In a two-part resin valve, two needles run from air pistons above to liquid seats below. This part lies between the air cylinder and the fluid body. Origin: centre of its lower face.

- Both neighbours are 42 x 40 mm.
- Needles: 3.95 mm, at x ±9, y 0, sliding 3 mm.
- Each neighbour has a 6.5 mm recess, 1.9 mm deep, round each needle. It opens toward this part and holds an O-ring that must be kept in.
- Liquid at 30 bar below, air at up to 0.7 MPa above.
- A leak past either ring must show outside and must not reach the other side or the other liquid.
- Four M4 screws pass at x ±15.5, y ±14.5.
- Seats, guides and cylinder bores must line up. The neighbours have 4.03 mm holes at x 0, y ±14 for this.
- 120 a year.

One block does three jobs: it guides the needles, closes the O-ring recesses and lines up the stack. It is milled from 6061-T6 to the neighbours' 42 x 40 mm and is 14 mm thick.

- **Guiding.** Two 4 mm bores give the needles 0.05 mm of play over a length of 14 mm, 3.5 times their diameter.
- **Sealing.** The flat faces cover the recesses. At 30 bar the ring pushes with 21 mm² × 3 = 63 N, which the four screws hold easily.
- **Leaks.** A 2.5 mm hole runs from each side to each needle at mid-height. What passes a ring leaves there, and each liquid has its own exit.
- **Lining up.** Two 4 mm dowels are pressed in here and slip into the neighbours' 4.03 mm holes. Held in the middle piece, the same pins place both neighbours.

The screw holes are 4.5 mm, so the screws don't fight the dowels. The cross holes are drilled in a jig.

The part in build123d (millimetres):

```python
"""Valve spacer. Guides the needles and keeps their O-rings in; what leaks past one shows at a weep hole."""

from itertools import product as grid
from build123d import *

RIGHT = Vector(1, 0, 0)
UP = Vector(0, 0, 1)
LEFT = -RIGHT
BOTH = (-1, 1)
CUT = Mode.SUBTRACT
CLEAR = {3: 3.4, 4: 4.5, 5: 5.5, 6: 6.6, 8: 9}
VALVE_W = 42
VALVE_D = 40
SPACER_H = 14
VALVE_TIES = list(grid((-15.5, 15.5), (-14.5, 14.5), [0]))
NEEDLE_X = 9
NEEDLE_D = 4
VALVE_DOWEL = 4
VALVE_DOWELS = [(0, -14, 0), (0, 14, 0)]


def aim(spot, way):
    """A place at spot whose z axis points along way."""
    return Plane(origin=spot, z_dir=way).location


def rounds(spots, way, d, length, mode=Mode.ADD):
    with Locations(*[aim(spot, way) for spot in spots]):
        Cylinder(d / 2, length, align=(Align.CENTER, Align.CENTER, Align.MIN), mode=mode)


def holes(spots, way, d, depth):
    rounds(spots, way, d, depth, CUT)


def slab(w, h, z0, z1, r=0, at=((0, 0),), mode=Mode.ADD):
    """A rectangle with rounded corners, from z0 to z1, at each place."""
    with BuildSketch(Plane.XY.offset(z0)) as outline:
        with Locations(*[tuple(spot)[:2] for spot in at]):
            RectangleRounded(w, h, r) if r else Rectangle(w, h)
    extrude(outline.sketch, z1 - z0, dir=UP, mode=mode)


def needles(z):
    return [(s * NEEDLE_X, 0, z) for s in BOTH]


with BuildPart() as part:
    slab(VALVE_W, VALVE_D, 0, SPACER_H, 1)
    holes(needles(0), UP, NEEDLE_D, SPACER_H)
    holes(VALVE_DOWELS, UP, VALVE_DOWEL, SPACER_H)
    holes(VALVE_TIES, UP, CLEAR[4], SPACER_H)
    holes([(-VALVE_W / 2, 0, SPACER_H / 2)], RIGHT, 2.5, VALVE_W / 2 - NEEDLE_X)
    holes([(VALVE_W / 2, 0, SPACER_H / 2)], LEFT, 2.5, VALVE_W / 2 - NEEDLE_X)

result = part.part
```
